Each of two small servo motors in a robot's forearm drives a toothed belt and hangs from a plate like this. The plate must slide to let the belt on and then tension it. 600 a year.

Datum: motor axis, with x pointing away from the driven pulley.
- Motor: 60 mm frame, Ø50 pilot 3 mm high, four screws M5 on Ø70 put in from the motor's side.
- Seat: aluminium face with M4 threads at (−24, 42), (16, 42) and (−4, −42).
- Travel from the nominal place: 8 mm toward the driven pulley, 1.5 mm away.
- Room: a bay 104 mm wide; its end wall is 46.5 mm ahead of the first motor's axis. The second motor stands 81.5 mm behind, on the same kind of plate. The nearer belt runs 12.5 mm above the seat.
- Belt pull: 65 N rated, three times that at peak.

The motor's screws come from below, so the plate itself must hold their threads, and the belt overhead keeps it thin. In 5 mm of S235 an M5 thread has one diameter of engagement, which is sound in steel and would be short in aluminium. The plate is laser-cut and tapped, with no bends.

Three slots, 4.5 mm wide and 9.5 mm between end centres, give the travel. They are offset from the screws by 3.25 mm, so that 8 mm lies on one side and 1.5 mm on the other. Three M4 screws at 7 kN hold by friction with 3 × 7 × 0.15 = 3.1 kN, far above a 200 N belt pull. Thick washers are needed to bridge the slots.

The outline is 70 × 100 mm. The width fits the bay with 2 mm each side, and the slots guide the plate. The 70 mm length lets the two plates pass through their full travel without meeting. A 50.4 mm hole clears the pilot.

CAD program (build123d, mm):

```python
"""Wrist motor plate."""

import math
from typing import NamedTuple
from build123d import *

class Holes(NamedTuple):
    """Like holes in a face that looks along way. Places are (y, z) on an X face, (x, z) on a Y face and (x, y) on a Z face."""
    way: str
    level: float
    at: list
    d: float
    depth: float
    kind: str = "through"  # through, blind, flat, tap, tap through, ream, ream through
    sink: tuple = ()  # counterbore: diameter, depth
    drilled: float = 0  # where the drill goes on past a thread


class Bore(NamedTuple):
    """A stepped seat. Each step is (diameter, depth), with a third number, the lead-in chamfer of its mouth, where it is a fit."""
    way: str
    level: float
    at: tuple
    steps: tuple


class Servo(NamedTuple):
    name: str
    frame: float
    flange: float
    pilot: tuple  # diameter, height
    pcd: float
    screw: int
    shaft: tuple  # diameter, length, shoulder
    key: tuple  # width, height over the shaft, length
    ends: tuple  # of the stator housing, the brake housing and the encoder cap, behind the flange face
    cap: float
    plugs: tuple  # places behind the flange face
    plug: tuple  # diameter, height
    grams: int


def ring(pcd, count, start=None, at=(0, 0)):
    """Even places on a circle, straddling the first axis unless a start angle is given."""
    turns = [math.radians((180 / count if start is None else start) + 360 * k / count) for k in range(count)]
    return [(at[0] + pcd / 2 * math.cos(t), at[1] + pcd / 2 * math.sin(t)) for t in turns]


def swung(points, angle, at=(0, 0)):
    c, s = math.cos(math.radians(angle)), math.sin(math.radians(angle))
    return [(at[0] + p[0] * c - p[1] * s, at[1] + p[0] * s + p[1] * c, *p[2:]) for p in points]


def oblong(a0, a1, b0, b1, radius=0):
    return [(a0, b0, radius), (a1, b0, radius), (a1, b1, radius), (a0, b1, radius)]


WAYS = {"+X": (1, 0, 0), "-X": (-1, 0, 0), "+Y": (0, 1, 0), "-Y": (0, -1, 0), "+Z": (0, 0, 1), "-Z": (0, 0, -1)}
PITCH = {3: 0.5, 4: 0.7, 5: 0.8, 6: 1, 8: 1.25, 10: 1.5, 12: 1.75, 16: 2, 30: 2}
TAP_DRILL = {3: 2.5, 4: 3.3, 5: 4.2, 6: 5, 8: 6.8, 10: 8.5, 12: 10.2, 16: 14}
AXIS = (0, 0)
TINY = Servo("AC servo motor 60 frame 400 W 1.3 Nm 400 V, 6000 rpm at most, with 24 V brake of 1.5 Nm and absolute encoder", 60, 7, (50, 3), 70, 5, (14, 30, 4), (5, 2, 20), (68, 98, 120), 54, (56, 108), (14, 10), 1600)
BELT_SLACK, BELT_TAKE_UP = 8, 1.5  # travel of a motor plate: in, where 7.5 lets a belt over the flange of the motor's pulley, and out
WRIST_PLATE_T = 5
WRIST_PLATE_SCREWS, WRIST_SLOT = [(-24, 42), (16, 42), (-4, -42)], 4.5


def spot(way, level, at=AXIS):
    return {"X": (level, at[0], at[1]), "Y": (at[0], level, at[1]), "Z": (at[0], at[1], level)}[way[1]]


def facing(way, level, at=AXIS):
    """The plane at that place whose z looks along way."""
    return Plane(spot(way, level, at), x_dir=(0, 1, 0) if way[1] == "X" else (1, 0, 0), z_dir=WAYS[way])


def shape(way, level, corners):
    """A flat outline that looks along way; a third number rounds a corner."""
    points, turns = [Vector(spot(way, level, c)) for c in corners], []
    for k, (p, c) in enumerate(zip(points, corners)):
        if len(c) > 2 and c[2]:
            a, b = (points[k - 1] - p).normalized(), (points[(k + 1) % len(points)] - p).normalized()
            half = math.acos(a.dot(b)) / 2
            turns.append((p + a * (c[2] / math.tan(half)), p + (a + b).normalized() * (c[2] / math.sin(half) - c[2]), p + b * (c[2] / math.tan(half))))
        else:
            turns.append((p,))
    edges = []
    for turn, after in zip(turns, turns[1:] + turns[:1]):
        if len(turn) > 1:
            edges.append(Edge.make_three_point_arc(*turn))
        if (after[0] - turn[-1]).length > 1e-6:
            edges.append(Edge.make_line(turn[-1], after[0]))
    face = Face(Wire(edges))
    return face if face.normal_at().dot(Vector(WAYS[way])) > 0 else -face


def half_section(points):
    """(radius, z) corners, to revolve about z."""
    return shape("+Y", 0, points)


def spun(points, way="+Z", level=0, at=AXIS):
    """A round body from (radius, height) corners, heights along way."""
    return facing(way, level, at).location * Solid.revolve(half_section(points), 360, Axis.Z)


def drill_depth(holes):
    if holes.kind == "tap":
        return holes.drilled or holes.depth + 3 * PITCH[holes.d]
    return holes.depth + (1 + 0.3 * holes.d) * (holes.kind == "ream")


def cutters(feature):
    """What a Holes or a Bore takes away."""
    if isinstance(feature, Bore):
        points, top = [(0, 0)], 0
        for d, depth, *lead in feature.steps:
            points += [(d / 2 + lead[0], -top), (d / 2, -top - lead[0])] if lead else [(d / 2, -top)]
            points, top = points + [(d / 2, -depth)], depth
        return [spun(points + [(0, -top)], feature.way, feature.level, feature.at)]
    r, end = feature.d / 2, drill_depth(feature)
    points = [(0, 0), (feature.sink[0] / 2, 0), (feature.sink[0] / 2, -feature.sink[1]), (r, -feature.sink[1])] if feature.sink else [(0, 0), (r, 0)]
    points += [(r, -feature.depth), *[(TAP_DRILL[feature.d] / 2, -z) for z in (feature.depth, end)]] if feature.kind == "tap" else [(r, -end)]
    tip = 0.6 * points[-1][0] * bool(feature.drilled)
    return [spun(points + [(0, -end - tip)], feature.way, feature.level, at) for at in feature.at]


def machine(*features):
    """Cuts seats and holes into the piece that is being built."""
    for feature in features:
        add(cutters(feature), mode=Mode.SUBTRACT)


def plate_taps(servo, t):
    return Holes("+Z", t, ring(servo.pcd, 4), servo.screw, t, "tap through")


servo = TINY
corners = oblong(-35, 35, -50, 50, 8)
t = WRIST_PLATE_T
screws = WRIST_PLATE_SCREWS
slot = WRIST_SLOT
out = 0

with BuildPart() as plate:
    with BuildSketch():
        add(shape("+Z", 0, corners))
        Circle(servo.pilot[0] / 2 + 0.2, mode=Mode.SUBTRACT)
        with Locations(*[swung([((BELT_SLACK - BELT_TAKE_UP) / 2, 0)], out, at)[0] for at in screws]):
            SlotCenterToCenter(BELT_SLACK + BELT_TAKE_UP, slot, rotation=out, mode=Mode.SUBTRACT)
    extrude(amount=t)
    machine(plate_taps(servo, t))

result = plate.part
```
